- Bracket that carries the shoulder of a robot's button-pressing arm and its servo. 25 a year.
- Datum: shoulder axis, level, and the servo's face, square to it. The arm's near side is 60 mm from that face.
- Deck: top 58 mm below the axis, front edge 61 mm behind it. M5 threads 26 mm from the datum face, 119 and 135 behind the axis; 6 mm dowels 7 mm out at 119 and 45 mm out at 135.
- Servo: M2.5 threads 21 and 40 mm behind the axis, 12 above and below it.
- Between servo and shaft turns a coupling of 26 mm diameter that ends 18 mm from the datum face; its clamp screw, 13 mm from the datum face, is tightened from above.
- The tip, 412 mm from the axis, presses with 12 N and may be caught with 60 N sideways. Servo bearings must not feel this. Aim within 2 mm at the tip.

The sideways catch decides this part: 60 N × 412 mm = 24.7 Nm, which two bearings have to take as a couple. With 6901 bearings 24 mm apart each sees 1,030 N, under their static rating of about 1.4 kN. Side by side, 6 mm apart, they would see four times that.

So the body is 52 mm long, milled from 6061. One seat, 24.02 mm across, is bored for both bearings from the servo's side, which keeps them in line; a 2 mm lip stops the outer one. Towards the servo only retaining compound holds them, so both outer rings are bonded in; left dry in this slip fit, they would let a sideways catch push the shaft onto the servo. A 28 mm bore before it clears the coupling, and an 8 mm hole from above lets the key in.

The deck ends behind the shoulder, so an arm of the body reaches forward from an 11 mm thick foot. Two screws hold it and the dowels aim it. They stand 41 mm apart in 6.1 mm holes: 0.14° of play either way, 1.3 mm at the outstretched tip. The servo's screws sit in deep counterbores, so ordinary 30 mm screws reach it.

The part in build123d (millimetres):

```python
"""Arm mount.

The origin is the robot's, on the floor: x runs from the servo to the arm, y to the rear, z up.
The shoulder axis lies at y -203, z 1103, and the servo's face at x 154.
"""

from functools import cache
from build123d import *

UP = (0, 0, 1)
RIGHT = (1, 0, 0)
SIDES = (-1, 1)
CLEAR = {2.5: 2.9, 3: 3.4, 4: 4.5, 5: 5.5, 6: 6.6, 8: 9}
PIN_SLIP = 6.1
TOP_Z = 1040
DECK_T = 5
TOP_TOP = TOP_Z + DECK_T
SHOULDER = (-203, 1103)
HORN_T = 2
JAW_SCREW_Z = 11
MOUNT_X, MOUNT_HEAD_R, MOUNT_FOOT_Y, MOUNT_BORE, KEY_WAY_D, BEARING = (154, 206), 17, (-116, -100, -58), 28, 8, (12, 24, 6)
MOUNT_LIP, MOUNT_LIP_D, MOUNT_FOOT_T, MOUNT_SCREW_Y, SERVO_SCREW_SINK, COLLAR = 2, 21, 11, (-84, -68), 26, (15, 18)
MOUNT_DOWEL_PITCH = 38
SERVO_HOLES = [(y, z) for y in (21, 40) for z in (-12, 12)]


def rod(d, start, way, length):
    return Solid.make_cylinder(d / 2, length, Plane(start, z_dir=way))


MOUNT_SCREWS = [(sum(MOUNT_X) / 2, y) for y in MOUNT_SCREW_Y]
MOUNT_DOWELS = [(x + s * MOUNT_DOWEL_PITCH / 2, y) for s, (x, y) in zip(SIDES, MOUNT_SCREWS)]
HORN_X = MOUNT_X[0] + HORN_T
JAW_SCREW_X = HORN_X + JAW_SCREW_Z
BEARING_X = [MOUNT_X[1] - MOUNT_LIP - BEARING[2] - k * (COLLAR[1] + BEARING[2]) for k in (1, 0)]
BEARING_SEAT = BEARING[1] + 0.02


@cache
def mount_outline():
    y, z = SHOULDER
    front, back, heel = MOUNT_FOOT_Y
    corners = [((back, z + MOUNT_HEAD_R), 24), ((back, TOP_TOP + MOUNT_FOOT_T), 9), ((front, z - MOUNT_HEAD_R), 10)]
    with BuildSketch() as outline:
        Polygon((y, z - MOUNT_HEAD_R), corners[2][0], (front, TOP_TOP), (heel, TOP_TOP), (heel, TOP_TOP + MOUNT_FOOT_T), corners[1][0], corners[0][0], (y, z + MOUNT_HEAD_R), align=None)
        for at, radius in corners:
            fillet(outline.vertices().sort_by_distance(at)[0], radius)
        with Locations(SHOULDER):
            Circle(MOUNT_HEAD_R)
    return outline.sketch


SEAT_MOUTH = BEARING_X[0] - 1

with BuildPart() as mount:
    extrude(Plane.YZ.offset(MOUNT_X[0]) * mount_outline(), amount=MOUNT_X[1] - MOUNT_X[0], dir=RIGHT)
    for d, x in ((MOUNT_BORE, SEAT_MOUTH), (BEARING_SEAT, MOUNT_X[1] - MOUNT_LIP), (MOUNT_LIP_D, MOUNT_X[1])):
        add(rod(d, (MOUNT_X[0], *SHOULDER), RIGHT, x - MOUNT_X[0]), mode=Mode.SUBTRACT)
    chamfer([e for e in mount.edges().filter_by(GeomType.CIRCLE) if abs(e.radius - BEARING_SEAT / 2) < 0.01 and abs(e.arc_center.X - SEAT_MOUTH) < 0.01], 0.5)
    with Locations(Plane.YZ.offset(MOUNT_X[1])), Locations(*[(SHOULDER[0] + y, SHOULDER[1] + z) for y, z in SERVO_HOLES]):
        CounterBoreHole(CLEAR[2.5] / 2, 5 / 2, SERVO_SCREW_SINK)
    with Locations(*[(*p, TOP_TOP + MOUNT_FOOT_T) for p in MOUNT_SCREWS]):
        Hole(CLEAR[5] / 2, MOUNT_FOOT_T)
    with Locations(*[(*p, TOP_TOP + MOUNT_FOOT_T) for p in MOUNT_DOWELS]):
        Hole(PIN_SLIP / 2, MOUNT_FOOT_T)
    add(rod(KEY_WAY_D, (JAW_SCREW_X, *SHOULDER), UP, MOUNT_HEAD_R + 1), mode=Mode.SUBTRACT)

result = mount.part
```
